Twelve cables rise through the middle of a robot's base joint, and a guard must keep them from the reducer's spinning input sleeve and the grease around it. It hangs from the rotating turret, whose downward seat is the datum: a recess 120 mm across and 13 mm deep with four M6 threads on 106 mm; below it the guard passes through the sleeve's 94 mm bore and then through a fixed lip seal for a 90 mm shaft, which lies 195 to 207 mm down. The sleeve turns at up to 593 rpm, the guard itself swings ±165° in the seal at 100°/s, a gear's top face 17 mm below the seat limits the height of flange and screws, plugs 44 mm across must be drawn through, and we build 300 arms a year. A PTFE liner with a 1 mm wall is pushed into the guard's bore and stands 4 mm out of its lower end, so that no cable rubs on steel.

The seal sets the outside at 90 mm, which leaves 2 mm to the spinning sleeve. A 5 mm wall gives an 80 mm bore: stiff enough to stay clear of the sleeve, and wide enough, with 78 mm left inside the liner, for the 44 mm plugs, if they are drawn in first.

The tube is turned from hollow C45 bar, bored from both ends. Its flange fits the 120 mm recess with 0.04 mm of play, so it centres itself without a separate pilot. The flange is 6 mm thick, and with M6 heads below it takes 12 of the 17 mm available. Liquid gasket between flange and seat keeps grease from creeping over the flange to the cables.

The free end reaches 214 mm below the seat, 7 mm past the seal, and tapers over 6 mm so that it enters the lip without cutting it. The band where the lip runs is induction-hardened and ground, since grit would soon groove soft steel.

The part in CadQuery (millimetres):

```python
"""J1 cable tube. Its flange stands on z = 0 and the tube hangs below; the turret's seat, the brief's datum, lies at z = 6."""

import cadquery as cq

PLAY = 0.04
CLEARANCE = {3: 3.4, 4: 4.5, 5: 5.5, 6: 6.6, 8: 9, 10: 11, 12: 13.5, 16: 17.5}

BASE_H = 152
RING_FOOT = BASE_H - 6
PAN_RIM_T = 8
PAN_Z = RING_FOOT - PAN_RIM_T
TUBE1_SEAT = 348
TUBE1_D = 90
TUBE1_BORE = 80
TUBE1_FLANGE = 120

TUBE_FLANGE_T = 6
TUBE_LEAD = (2.25, 6)
TUBE1_L = TUBE1_SEAT - TUBE_FLANGE_T - PAN_Z + 4

r, bore, flange, end = TUBE1_D / 2, TUBE1_BORE / 2, (TUBE1_FLANGE - PLAY) / 2, -TUBE1_L

# (radius, z) corners, both with z rising
outside = [
    (r - TUBE_LEAD[0], end),
    (r, end + TUBE_LEAD[1]),
    (r, 0),
    (flange, 0),
    (flange, TUBE_FLANGE_T - 0.5),
    (flange - 0.5, TUBE_FLANGE_T),
]
inside = [
    (bore + 0.3, end),
    (bore, end + 0.3),
    (bore, TUBE_FLANGE_T - 1),
    (bore + 1, TUBE_FLANGE_T),
]

result = (
    cq.Workplane("XZ")
    .polyline(outside + inside[::-1])
    .close()
    .revolve(360, (0, 0), (0, 1))
    .faces(">Z")
    .workplane(origin=(0, 0, TUBE_FLANGE_T))
    .polarArray(106 / 2, 45, 360, 4)
    .hole(CLEARANCE[6])
)
```
